- Hub of an unpowered wheel, 200 mm in diameter, under an automated pallet vehicle.
- Outside: a press-on polyurethane tyre on a steel band, 150 mm bore, 80 mm wide, flush with both hub faces.
- Inside: two 6206 ball bearings (30 × 62 × 16 mm), one flush with each face. The axle stands still and the outer rings turn with the hub.
- A spacer of 38 mm outside diameter sits between the inner rings.
- Load: 3.8 kN rolling at 0.72 m/s; up to 8 kN at a standstill, when a pallet is pushed off to one side.
- Indoor concrete floor.
- 120 a year; no single tool may cost more than €3,000.

Turned from solid, this hub would start as an 11 kg steel blank and lose about half of it as chips. At 120 a year a sand-casting pattern pays, so it is grey iron, cast round a core and turned only where something fits.

A rim, a 14 mm web and a boss are enough. At 8 kN the web beside the boss sees about 8,000/(86 × 14) = 7 MPa. The recesses stay as cast, with 2° of draft and 6 mm fillets. The rim is at least 9 mm thick.

The tyre seat is turned to 150.3 mm, which grips the band by 0.3 mm. Its first 14 mm is a pilot of 149.8 mm, chamfered at the face, to start the band square in the press: with 0.2 mm of play in the band's bore, it holds the band within 1° of square. A pilot of 148.3 mm would have 1.7 mm of play, too much to keep the band from tipping. The bearing seats are 61.98 mm, a press fit, because the load travels round the outer rings. The 55 mm shoulders touch only those rings and clear the spacer.

CAD program (OpenSCAD, mm):

```openscad
// Load hub.

$fn = 192;

TYRE_W = 80;
LOAD_RIM_D = 150;
// the seat's size over the band's bore, and the pilot's under it
TYRE_GRIP = 0.3;
TYRE_PLAY = 0.2;
DRAFT = 2;
CAST_R = 6;
RIM_WALL = 10;
LOAD_BOSS_D = 84;
LOAD_WEB = 14;
PILOT_L = 14;
BALL_6206 = [30, 62, 16];
NIP = 0.02;
LEAD_IN = 1;
HUB_SHOULDER_D = 55;
SIDES = [-1, 1];

function reversed(points) = [for (i = [len(points) - 1 : -1 : 0]) points[i]];

// A half section from (diameter, z) points.
module section(profile) {
    polygon([for (p = profile) [p[0] / 2, p[1]]]);
}

// The section of a cast recess from a wheel's face down to its web, with draft and fillets; inner is the boss that it leaves standing.
// It runs on beyond the face, so that only the corners at the floor are rounded.
module dish(rim, inner, side, floor_z, beyond = 2 * CAST_R) {
    top = side * (TYRE_W / 2 + beyond);
    function lean(z) = (TYRE_W / 2 - side * z) * tan(DRAFT);

    offset(r = CAST_R) offset(delta = -CAST_R)
        polygon([
            [rim / 2 - RIM_WALL - lean(top), top],
            [rim / 2 - RIM_WALL - lean(floor_z), floor_z],
            [inner / 2 + lean(floor_z), floor_z],
            [inner / 2 + lean(top), top]
        ]);
}

// The tyre's seat, behind a pilot that starts the band square.
function rim_profile(rim) =
    let (seat = rim + TYRE_GRIP, pilot = rim - TYRE_PLAY, half = TYRE_W / 2, c = LEAD_IN)
    [
        [seat - 2 * c, -half],
        [pilot, c - half],
        [pilot, PILOT_L - half],
        [seat, PILOT_L + c - half],
        [seat, half - c],
        [seat - 2 * c, half]
    ];

module load_hub_casting() {
    for (s = SIDES)
        dish(LOAD_RIM_D, LOAD_BOSS_D, s, s * LOAD_WEB / 2);
}

// A bearing seat from the face inward, with a shoulder for the outer ring only.
function hub_seat(side) =
    let (seat = BALL_6206[1] - NIP, half = TYRE_W / 2, deep = BALL_6206[2])
    [
        [seat + 2 * LEAD_IN, side * half],
        [seat, side * (half - LEAD_IN)],
        [seat, side * (half - deep)],
        [HUB_SHOULDER_D, side * (half - deep)]
    ];

module load_hub() {
    rotate_extrude()
        difference() {
            section(concat(rim_profile(LOAD_RIM_D), hub_seat(1), reversed(hub_seat(-1))));
            load_hub_casting();
        }
}

load_hub();
```
